Four aluminium bars make a rectangular frame under a lift table's deck. We need the piece that joins two bars at each corner, square and without play: 1600 a year.

Measure from the frame's outer corner. Each bar starts at 17 mm. It has a slot open at its end, 8 to 12.5 mm behind the outer face and 46 mm high. On the inner side, two lips close the slot except for a 16 mm opening at mid-height. A 3 mm steel plate, from which the frame hangs, is welded into the inside of the corner at that opening and reaches to 60.5 mm along both sides.

A foot can push up with 150 N at the corner. The joint must come apart with a hex key, as bars get bent by trucks. Indoor use, dust.

One strip of 4 mm S235, bent once to a right angle, slides into both slots and sets the corner square. It is 45.5 mm high, so it fills the 46 mm slot and can hardly rock. Each leg is 85 mm long. Standing on edge it is stiff: 150 N x 85 mm on a section modulus of 1380 mm³ gives 9 MPa.

Each leg has an M4 thread, 70 mm from the heel. A screw through the lips' opening clamps a small plate over the lips and draws the leg hard against them, which takes out the slot's play. At 70 mm, a 30 mm clamp plate clears the hanging plate by 3 mm. Four millimetres of steel hold nearly six turns of M4, so no nut is needed in the slot.

The blank is laser cut, bent, tapped in a jig, and zinc plated after the hanging plate is welded in.

The part in CadQuery (millimetres):

```python
"""Corner plate. The origin is at mid-height where the legs' outer faces would meet, 8.5 mm in from both outer faces of the frame;
x is vertical."""

import cadquery as cq

CORNER_LEG = 85
CORNER_H = 45.5
CORNER_T = 4
CORNER_SCREW = 70
CORNER_TAP = 4


def angle(leg, flange, t, length):
    """Plate bent once along x, at a radius of its thickness."""
    return (
        cq.Workplane("YZ")
        .moveTo(leg, 0)
        .lineTo(leg, t)
        .lineTo(2 * t, t)
        .tangentArcPoint((t, 2 * t), relative=False)
        .lineTo(t, flange)
        .lineTo(0, flange)
        .lineTo(0, 2 * t)
        .tangentArcPoint((2 * t, 0), relative=False)
        .close()
        .extrude(length / 2, both=True)
    )


part = angle(CORNER_LEG, CORNER_LEG, CORNER_T, CORNER_H)

# One tapped hole through each leg
for plane, depth in (("XY", CORNER_T), ("XZ", -CORNER_T)):
    part = part.cut(
        cq.Workplane(plane)
        .center(0, CORNER_SCREW)
        .circle(CORNER_TAP / 2)
        .extrude(depth)
    )

result = part
```
